The upright main plate of a forklift's lifting carriage, 40 a year. y is from the centreline, z from the ground with the forks down.

Welded behind: two roller plates at y = ±(75 to 91), over nearly the full height, and a level chain plate at z = 150 to 175. Welded in front: hinge ears centred on y = ±320, z = 146, each pair 72 wide and 64 high, and two ribs at z = 182 to 207 and 304 to 329, out to y = ±357. A shelf, y = ±300, lies on top at z = 790, with a gusset under it at y = ±(282 to 292), welded to the plate's front down to z = 660.

The heads of two tilt cylinders, 65 across, reach into the plate at y = ±388, z = 370, and swing 3°. Their lugs sit behind, M8 at ±47.5 across and ±38 in height from there. In front, a pair of ears holds each cylinder's rod, 72 wide over both and 48 high at the tip, with a pin 81 long and 22 thick. With the forks tilted right back, the ears reach 12 into the plate at the same y and z.

In front at z = 700: a valve, M8 at y = −250 and −130, and a box, M6 at y = 125 and 265. Two hoses and two cables pass through the plate within y = ±45, between z = 600 and 700.

Each cylinder pulls forward with 27 kN, and each hinge pushes back with 27. Keep within y = ±500. Every kilogram is lifted.

The forces enter far outside the roller plates, so this plate works in bending and twist. It is S355, 25.4 thick, plasma-cut, drilled, tapped and welded.

Pull and push stand only 68 mm apart sideways. What reaches the roller plates as plain bending is 27 kN × 0.068 = 1.8 kN m a side. The rest is twist between the two heights, and the ribs help there. I expect the carriage to give about half a degree under the rated load, still to be tested.

The outline goes only where something is fixed:
- y = ±365 at the hinge ears
- wings to ±454 at the cylinders, 908 over both
- ±300 at the top, for the shelf

Each wing has a 78 mm square window, which leaves a 65 mm cylinder head room to swing, and the rod's ears 3 mm on each side. The rod's pin is longer than the window is wide. With square edges, it would stop only 0.6 mm short of the plate's front at full back tilt, which is less than welded parts can be trusted to hold. So both upright edges of each window have a 4 mm x 45° chamfer in front, from z = 350 to 390, which leaves the pin more than 2 mm. The lugs lie behind the plate, so the cylinders' pull presses them onto it and does not load the M8 screws. Drilled through, the inner lower M8 hole on each side would come out in front under the upper rib's weld. These two are blind, drilled 20 deep from behind and tapped 16; the screws reach 14 in.

Four more windows between the load paths, with corners rounded to 25, save about 16 kg. The upper middle one also lets the hoses and cables through.

The model, in FreeCAD:

```python
"""Carriage plate, drawn flat: x is the brief's y, y is the brief's z, and the front face lies on z = 0."""

import math

import FreeCAD as App
import Part
from FreeCAD import Vector

T19 = 19.05
T25 = 25.4
SIDES = (-1, 1)  # right, left
carriage_top = 790
pivot_y = 320
carriage_edge = pivot_y + 45
ram_y = 388
ram_z = 370
ram_gap = 76
ram_screw_pitch = 38
pin_chamfer, pin_chamfer_z = 4, (350, 390)  # clears the ends of the rods' pins at full back tilt
valve_screws, junction_screws = [(y, 700) for y in (-250, -130)], [(y, 700) for y in (125, 265)]


def outline(*corners):
    """A face through corners (x, y), or (x, y, radius) where they are round."""
    points = [Vector(c[0], c[1], 0) for c in corners]
    ends, arcs = [], []
    for i, c in enumerate(corners):
        p = points[i]
        r = c[2] if len(c) > 2 else 0
        if not r:
            ends.append((p, p))
            arcs.append(None)
            continue
        u = (points[i - 1] - p).normalize()
        v = (points[(i + 1) % len(points)] - p).normalize()
        angle = u.getAngle(v) / 2
        start = p + u * (r / math.tan(angle))
        end = p + v * (r / math.tan(angle))
        middle = p + (u + v).normalize() * (r / math.sin(angle) - r)
        ends.append((start, end))
        arcs.append(Part.Arc(start, middle, end).toShape())
    edges = []
    for i, (start, end) in enumerate(ends):
        edges.append(Part.LineSegment(ends[i - 1][1], start).toShape())
        if arcs[i]:
            edges.append(arcs[i])
    return Part.Face(Part.Wire(edges))


def left_right(*half):
    """An outline that is the same on both sides of its y axis."""
    return outline(*half, *[(-c[0], *c[1:]) for c in half[::-1]])


def rectangle(x0, x1, y0, y1, r=0):
    return outline((x0, y0, r), (x1, y0, r), (x1, y1, r), (x0, y1, r))


def pad(face, z0, z1):
    """Extrudes a face from z0 to z1."""
    return face.translated(Vector(0, 0, z0)).extrude(Vector(0, 0, z1 - z0))


def holes(shape, d, at, z0=-200, z1=200):
    for x, y in at:
        shape = shape.cut(Part.makeCylinder(d / 2, z1 - z0, Vector(x, y, z0)))
    return shape


def windows(shape, *sizes, r=12):
    for x, y, width, height in sizes:
        window = rectangle(x - width / 2, x + width / 2, y - height / 2, y + height / 2, r)
        shape = shape.cut(pad(window, -200, 200))
    return shape


ram_screws = [(s * ram_y + a * (ram_gap + T19) / 2, ram_z + b * ram_screw_pitch) for s in SIDES for a in SIDES for b in SIDES]
blind_screws = [(y, z) for y, z in ram_screws if abs(y) < ram_y and z < ram_z]  # behind the upper rib's weld

wing = ram_y + ram_gap / 2 + 28
p = pad(left_right((240, 60, 15), (carriage_edge, 100, 15), (carriage_edge, 240, 40), (wing, ram_z - 80, 12), (wing, ram_z + 68, 12), (300, 520, 40), (300, carriage_top)), 0, T25)
p = windows(p, (0, 420, 110, 130), (0, 620, 110, 200), *[(s * 185, 490, 120, 200) for s in SIDES], r=25)
p = windows(p, *[(s * ram_y, ram_z, ram_gap + 2, 78) for s in SIDES], r=8)
half, over = ram_gap / 2 + 1, pin_chamfer + 1  # the chamfers' cutter runs 1 past the edges
for y in (-ram_y, ram_y):
    corners = [(y - half - over, -1), (y + half + over, -1), (y + half - 1, over), (y - half + 1, over)]
    profile = Part.makePolygon([Vector(x, pin_chamfer_z[1], z) for x, z in corners + corners[:1]])
    p = p.cut(Part.Face(profile).extrude(Vector(0, pin_chamfer_z[0] - pin_chamfer_z[1], 0)))
p = holes(p, 8, valve_screws + [screw for screw in ram_screws if screw not in blind_screws])
p = holes(p, 8, blind_screws, T25 - 16)  # tapped from behind
p = holes(p, 6.8, blind_screws, T25 - 20)  # the tap's drill
p = holes(p, 6, junction_screws)

result = p.removeSplitter()
Part.show(result)
```
